- Housing of a levelling valve that fills or vents the air springs of a floating platform.
- Datum: the tray floor it lies on, and the front face where the stem leaves.
- Stem: 5.95 mm, axis 8 mm up, two O-rings of 1 mm cord. The inner ring ends up 16 mm in. Between the rings, 8 to 12 mm in, spent air leaves the stem. A 3 mm nose carries on to the inlet seat, 24 mm in.
- Behind the seat: an 8.9 mm poppet with a 6 mm rubber disc, then a cap, M10 x 1, whose head stops 47 mm in. Its O-ring is 10 x 1.
- Lever: 10 mm wide, on a 3 mm pin 14 mm ahead of the front face and 22 mm up.
- Outlet and exhaust: M5 hose elbows on top, 8 mm wide, 9.5 mm high.
- The platform's plate comes down to 32 mm.
- Fixing: two M4 x 8 screws from below, through 4.5 mm holes in the 2 mm tray floor. Seen from behind, one is 5 mm in and 8 mm left of the stem's axis, the other 20 mm in and 8 mm right.
- Dry air, up to 0.7 MPa.
- 900 a year.

Stem, seat and poppet need 47 mm in line and only 32 mm of height is free, so the valve lies flat. I mill it from brass, which gives clean seats and reams well.

- **Height, 19 mm:** with the elbows it reaches 28.5 mm, 3.5 mm under the plate.
- **Fork:** a 10.2 mm slot guides the lever. Two 6.9 mm cheeks rise to 26 mm and grip the pin in 2.97 mm holes.
- **Stem bore:** 6 mm, reamed, with a tapered mouth that leads the O-rings in.
- **Seat:** the flat floor of a 9 mm chamber bored from behind. Its 4.2 mm opening leaves 6.8 mm² round the stem's nose.
- **Ducts:** the inner O-ring crosses the exhaust duct at assembly, so that hole is 0.8 mm, smaller than the cord. The outlet duct, 20 mm in, lies beyond the ring's place and can be 1.5 mm.
- **Ports:** 11 mm apart, which leaves 3 mm between elbows.

Pressure decides little: the thinnest wall, 1.75 mm below the cap's O-ring recess, sees 0.7 x 6.25 / 1.75 = 2.5 MPa.

CAD program (OpenSCAD, mm):

```openscad
// Valve body.

$fn = 96;
eps = 0.01;

VALVE_L = 47;
VALVE_W = 24;
VALVE_H = 19;
AXIS_Z = 8;
CHEEK_X = 8;
CHEEK_END = 20;
CHEEK_H = 26;
FORK = 10.2;
BORE_D = 6;
BORE_L = 21;
SEAT_D = 4.2;
SEAT_X = -24;
CHAMBER_D = 9;
CAP_D = 10;
CAP_TAP = 15;
CAP_GLAND = [12.5, 0.8];  // diameter, depth
COLLAR_ROOM = [10.2, 2];
VENT_X = -9;
OUT_X = -20;
VALVE_PORT = [5, 4.7, 6];  // size, thread, drill
DUCT_D = 1.5;
VENT_D = 0.8;
VALVE_SCREWS = [[-5, 8], [-20, -8]];
PIVOT_X = 14;
PIVOT_Z = 22;
PIN_SEAT = 2.97;
M4_SHORT = [4, 7.5, 9.5];
TAP_DRILL = [[3, 2.5], [4, 3.3], [5, 4.2], [6, 5]];

// Cutters go down from z = 0
module hole(d, depth) {
    translate([0, 0, -depth]) cylinder(d = d, h = depth + eps);
}

module countersink(d, angle) {
    depth = d / 2 / tan(angle / 2);
    translate([0, 0, -depth])
        cylinder(r1 = 0, r2 = (depth + eps) * tan(angle / 2), h = depth + eps);
}

module tapped(spec) {
    hole(spec[0], spec[1]);
    hole(lookup(spec[0], TAP_DRILL), spec[2]);
}

difference() {
    rotate([90, 0, 0])
        linear_extrude(VALVE_W, center = true)
            polygon([
                [-VALVE_L, 0], [CHEEK_END, 0], [CHEEK_END, CHEEK_H],
                [CHEEK_X, CHEEK_H], [CHEEK_X, VALVE_H], [-VALVE_L, VALVE_H]
            ]);

    // fork
    translate([0, -FORK / 2, -eps])
        cube([CHEEK_END + eps, FORK, CHEEK_H + 2 * eps]);

    // bore and seat
    translate([0, 0, AXIS_Z]) rotate([0, 90, 0]) {
        hole(BORE_D, BORE_L);
        countersink(BORE_D + 0.5, 60);
        hole(SEAT_D, VALVE_L);
    }

    // supply chamber; its floor is the inlet seat
    translate([-VALVE_L, 0, AXIS_Z]) rotate([0, -90, 0]) {
        hole(CHAMBER_D, VALVE_L + SEAT_X);
        for (c = [[CAP_D, CAP_TAP], COLLAR_ROOM, CAP_GLAND])
            hole(c[0], c[1]);
    }

    // M5 pneumatic ports
    for (port = [[VENT_X, VENT_D], [OUT_X, DUCT_D]])
        translate([port[0], 0, VALVE_H]) {
            tapped(VALVE_PORT);
            hole(port[1], VALVE_H - AXIS_Z);
        }

    // mounting screws, from below
    for (h = VALVE_SCREWS)
        translate([h[0], h[1], 0]) rotate([180, 0, 0])
            tapped(M4_SHORT);

    // pivot pin
    translate([PIVOT_X, 0, PIVOT_Z]) rotate([90, 0, 0])
        cylinder(d = PIN_SEAT, h = VALVE_W + 2 * eps, center = true);
}
```
